Shaft of a small servo motor that drives a gear pinion at one end and an encoder at the other. z = 0 is the pinion end.

- Pinion: its 6 mm socket covers z = 0 to 11. A 2 mm pin crosses it at z = 6.
- Bearings: 6 x 15 x 5 mm, at z = 18 to 23 and z = 68 to 73. A spring washer pushes them toward each other's shoulders, so both inner rings need a stop. These rings are 8.9 mm outside.
- Magnet ring: bore 8.03 mm, glued on from z = 32 to 60. It runs 0.4 mm from the stator.
- Encoder disc: bore 6.03 mm, glued on from z = 75 upward, 4.5 mm high.
- Duty: 0.8 N·m peak, 5,880 rpm. One per motor, 200 motors a year.

With 0.4 mm between magnet and stator, the shaft has to run true. I turn it from C45 and grind both 6 mm journals. The steel needs no hardening, since nothing rolls on the shaft itself.

One 8 mm core runs the whole way between the bearings, from z = 23 to 68. It carries the magnet, and its two ends are the stops for the inner rings, 1 mm high and within their 8.9 mm. No collars or spacers are needed.

The front stub is 6 mm and fills the pinion's socket. The cross hole is the weak point: with 2 mm drilled out of 6 mm, about 30 mm³ of torsion modulus remains, so 0.8 N·m gives 26 MPa.

At the rear, 11 mm of journal passes through the bearing and gives the encoder disc 4 mm of seat. The shaft is 79 mm long.

The part in CadQuery (millimetres):

```python
"""Rotor shaft."""

import cadquery as cq

PIN_D = 2
SUN_SOCKET = 11
SUN_PIN = 5
FRONT_H = 14
STATOR_H = 28
REAR_H = 14
MOTOR_JOURNAL = 6
MOTOR_BEARING_W = 5
MOTOR_CORE_D = 8
MOTOR_STUB = 18
MOTOR_TAIL = 11
REAR_SEAT = REAR_H - MOTOR_BEARING_W - 1
MOTOR_CORE = (MOTOR_STUB + MOTOR_BEARING_W, MOTOR_STUB + FRONT_H + STATOR_H + REAR_SEAT)


def turned(d, bottom, top, edge=0.3):
    """A round length of shaft with a lead-in on each outer corner."""
    return (
        cq.Workplane("XY", origin=(0, 0, bottom))
        .circle(d / 2)
        .extrude(top - bottom)
        .faces("<Z or >Z")
        .edges()
        .chamfer(edge)
    )


SHAFT_PIN_Z = SUN_SOCKET - SUN_PIN

journals = turned(MOTOR_JOURNAL, 0, MOTOR_CORE[1] + MOTOR_TAIL)
core = turned(MOTOR_CORE_D, *MOTOR_CORE)
pin_hole = (
    cq.Workplane("YZ", origin=(0, 0, SHAFT_PIN_Z))
    .circle(PIN_D / 2)
    .extrude(MOTOR_JOURNAL, both=True)
)

shaft = journals.union(core).cut(pin_hole)

result = shaft
```
